Chips must be kept away from the rollers under a slide's carriage, so each end of its table gets a plate: 2,400 a year. Take the middle of the rail's underside as datum. The rail is 45 wide and 40 high, with a 22.5 mm channel in its top where a belt runs, its back at height 38.1; 6 mm steel rods at x ±21, height 35, stand out of the flanks. The table's end is 90 mm wide: a deck from height 41 to 51, with 3 mm skirts at the sides down to 28, and M3 threads at x ±40, height 44.5. Oiled felts, 12 × 15 × 2 mm, centred at x ±29, height 37.5, must be held against the table's end. At the end of travel two domed buffers, each with a flat tip 3.4 mm across, strike at x ±14.5, height 46, with 184 N together.

The plate runs close past steel rods and may touch them, so I choose black acetal, which slides without scoring and isn't harmed by oil. It is laser-cut from 3 mm sheet, since most of the work is in its outline.

That outline follows rail and rods with a 0.7 mm gap, and dips into the channel to 0.7 mm above the belt. Below the rods it runs straight down, 2.2 mm from the rail's flanks, so that the plate can be lowered over the rods. Its top edge stays 1 mm below the table's face, clear of any payload plate.

The felts lie in milled pockets 1.6 mm deep. They are 2 mm thick, so the table's deck squeezes their upper 4 mm by 0.4 mm, and they need no glue.

The plate lies flat on the table's end, so the buffers' force goes straight through it: 92 N on a 3.4 mm tip is 10 MPa. Two countersunk M3 screws only keep it in place.

CAD program (build123d, mm):

```python
"""End plate. It lies flat on the table's end face, which takes the buffers' force; the two screws only keep it there.

y = 0 is the table's top, 51 above the rail's underside, and y points up; z = 0 lies on the table's end face, and z points away from it.
"""

import math
from build123d import *

SIDES = (-1, 1)
ON_BASE = (Align.CENTER, Align.MIN)
CLEARANCE = {3: 3.4, 4: 4.5, 5: 5.5}
SUNK_HEAD = {3: (6.72, 2), 4: (8.96, 2.5)}  # ISO 10642: across, key
EDGE_R = 0.5
RAIL_W = 45
RAIL_H = 40
CHANNEL_W = 22.5
ROD_D, ROD_X, ROD_Z = 6, 21, 35  # h6 shafting, chromed as sold, three quarters sunk in the flanks
HOUSING_H = 50
AXIS_Z = HOUSING_H / 2
BELT_PITCH = 5
BELT_BACK = 1.17
TEETH = 15
LEAD = TEETH * BELT_PITCH
PITCH_R = LEAD / (2 * math.pi)
TABLE_W = 90
TABLE_Z = 51
SKIRT_H = 23
END_PLATE_T, END_PLATE_DROP, WIPE_GAP = 3, 1, 0.7
END_SCREW_X = 40
END_SCREW_DROP = 6.5
FELT_W = 12
FELT_H = 15
FELT_R = 2
FELT_AT = (8, 2.5)
FELT_POCKET, FELT_PLAY = 1.6, 0.1  # the deck's end squeezes it into this pocket
BELT_TOP = AXIS_Z + PITCH_R + BELT_BACK


def end_plate_outline():
    """It follows rail, rods and belt closely, and pushes chips aside."""
    with BuildSketch() as outline:
        with Locations((0, -SKIRT_H)):
            RectangleRounded(TABLE_W, SKIRT_H - END_PLATE_DROP, EDGE_R, align=ON_BASE)
        with Locations((0, -TABLE_Z)):
            Rectangle(RAIL_W + 2 * WIPE_GAP, RAIL_H + WIPE_GAP, align=ON_BASE, mode=Mode.SUBTRACT)
            Rectangle(2 * (ROD_X + WIPE_GAP) + ROD_D, ROD_Z, align=ON_BASE, mode=Mode.SUBTRACT)
        with Locations(*[(s * ROD_X, ROD_Z - TABLE_Z) for s in SIDES]):
            Circle(ROD_D / 2 + WIPE_GAP, mode=Mode.SUBTRACT)
        with Locations((0, BELT_TOP + WIPE_GAP - TABLE_Z)):
            Rectangle(CHANNEL_W - 2 * WIPE_GAP, RAIL_H - BELT_TOP, align=ON_BASE)
    return outline.sketch


def felt_pockets():
    return [(s * (ROD_X + FELT_AT[0]), ROD_Z - TABLE_Z + FELT_AT[1]) for s in SIDES]


with BuildPart() as part:
    extrude(end_plate_outline(), amount=END_PLATE_T)
    with Locations(*[(s * END_SCREW_X, -END_SCREW_DROP, END_PLATE_T) for s in SIDES]):
        CounterSinkHole(CLEARANCE[3] / 2, SUNK_HEAD[3][0] / 2, END_PLATE_T, 90)
    with BuildSketch():
        with Locations(*felt_pockets()):
            RectangleRounded(FELT_W + 2 * FELT_PLAY, FELT_H + 2 * FELT_PLAY, FELT_R + FELT_PLAY)
    extrude(amount=FELT_POCKET, mode=Mode.SUBTRACT)

result = part.part
```
